- Holds a main switch and a key switch behind an opening in a robot's side cover.
- Datum: centre of the opening, x along the cover, y up, z outward; z = 0 is the plane against which the switch bodies sit.
- Main switch at x = 24: body 58 × 58 × 60 behind that plane, shaft hole 12, four M4 screws on 48 × 48.
- Key switch at x = −34: 22.4 mm hole with a notch 3.2 wide, reaching 13 up from its centre.
- A plastic well is clamped in front under both switches; its floor lies within 124 × 76.
- Support: a frame rail with M4 rivet nuts at x = 19 and −6, y = 55. The bracket bears on their heads, whose faces are at z = −75. The rail ends at y = 65.
- Hands push with up to 100 N.
- 300 a year.

The switches sit 75 mm in front of the rail and 55 mm below its screws. One sheet with three bent legs covers both distances: a face for the switches, a shelf running back above them, and a flange up the rail.

I use 2 mm S355MC, laser-cut, bent twice and zinc plated. The face is 124 mm wide, so it backs the well's whole floor. The shelf starts at y = 40 and leaves 11 mm above the main switch's body. The underside stays open for the cables.

A push of 100 N at the middle of the face bends the flange by 100 × 55 = 5.5 N m. Only two screws 25 mm apart hold it, so the bending gathers in about 33 mm of its width, from head to head: 5500 / (33 × 2² / 6) = 250 MPa. DC01 is sure to bear only 140 MPa, so a flange of it could stay bent after such a push. S355MC bears 355 MPa, and still takes the bends' inside radius of 2 mm. The key switch's notch is cut with its hole and stops the barrel from turning. The lower corners are rounded to 5 mm.

The model, in build123d:

```python
"""Switch bracket. Hangs from the left rail, behind the shell's window; y is up, and z = 0 is the back of its face."""

from build123d import *

SIDES = (-1, 1)
CLEARANCE = {3: 3.4, 4: 4.5, 5: 5.5, 6: 6.6, 8: 9, 10: 11, 12: 13.5}
SHEET = 2  # S355MC: a hard push could leave DC01 bent
RIVET_HEAD_T = 0.8


def corners(across, along, about=(0, 0)):
    return [(about[0] + i * across / 2, about[1] + j * along / 2) for i in SIDES for j in SIDES]


DECK_Z = 334
WALL = 4.2  # of the robot's cover
PLATFORM_H = 7
PLATFORM_Z = DECK_Z + PLATFORM_H
RECESS_WALL = 3
WELL_Y = -181
WELL_Z = 256
WELL = (118, 70)
TUBE = 20
FRAME_X = 152
BUFFER_H = 15
FRAME_Z = PLATFORM_Z - WALL - BUFFER_H - RIVET_HEAD_T - TUBE / 2  # middle of the top tubes
FRAME_FACE = FRAME_X + TUBE / 2 + RIVET_HEAD_T  # where this bracket bears, on the heads of the rail's rivet nuts
SERVICE_SCREWS = (-200, -175)
SWITCH_BRACKET_X, MAIN_SWITCH_AT, KEY_SWITCH_AT = 238, (24, 0), (-34, 0)  # back of the bracket's face; places in the well
ISOLATOR_SCREWS = corners(48, 48)
ISOLATOR_HOLE = 12
KEY_NOTCH = (3.2, 13)


def bent(path, t):
    """The section of a sheet that lies left of a path; its square bends have one thickness as inside radius."""
    spots = [Vector(spot) for spot in path]
    ways = [(b - a).normalized() for a, b in zip(spots, spots[1:])]
    lefts = [Vector(), *(Vector(-way.Y, way.X) * t for way in ways), Vector()]
    others = [spot + before + after for spot, before, after in zip(spots, lefts, lefts[1:])]
    with BuildSketch() as section:
        Polygon(*spots, *others[::-1], align=None)
        for spot, other, before, after in zip(spots[1:], others[1:], ways, ways[1:]):
            outside, inside = (spot, other) if before.cross(after).Z > 0 else (other, spot)
            fillet(section.vertices().sort_by_distance(inside)[0], t)
            fillet(section.vertices().sort_by_distance(outside)[0], 2 * t)
    return section.sketch


def switch_holes():
    with BuildSketch() as holes:
        with Locations(MAIN_SWITCH_AT):
            Circle(ISOLATOR_HOLE / 2)
            with Locations(*ISOLATOR_SCREWS):
                Circle(CLEARANCE[4] / 2)
        with Locations(KEY_SWITCH_AT):
            Circle(22.4 / 2)
            Rectangle(*KEY_NOTCH, align=(Align.CENTER, Align.MIN))
    return holes.sketch


edge, rail = WELL[1] / 2 + RECESS_WALL + SHEET, FRAME_FACE - SWITCH_BRACKET_X
with BuildPart() as bracket:
    with BuildSketch(Plane.YZ):
        add(bent([(-edge, 0), (edge, 0), (edge, rail), (FRAME_Z + TUBE / 2 - 2 - WELL_Z, rail)], SHEET))
    extrude(amount=WELL[0] / 2 + RECESS_WALL, both=True)
    fillet(bracket.edges().filter_by(Axis.Z).group_by(Axis.Y)[0], 5)
    with Locations(*[(WELL_Y - y, FRAME_Z - WELL_Z) for y in SERVICE_SCREWS]):
        Hole(CLEARANCE[4] / 2)
    extrude(switch_holes(), amount=SHEET, mode=Mode.SUBTRACT)

result = bracket.part
```
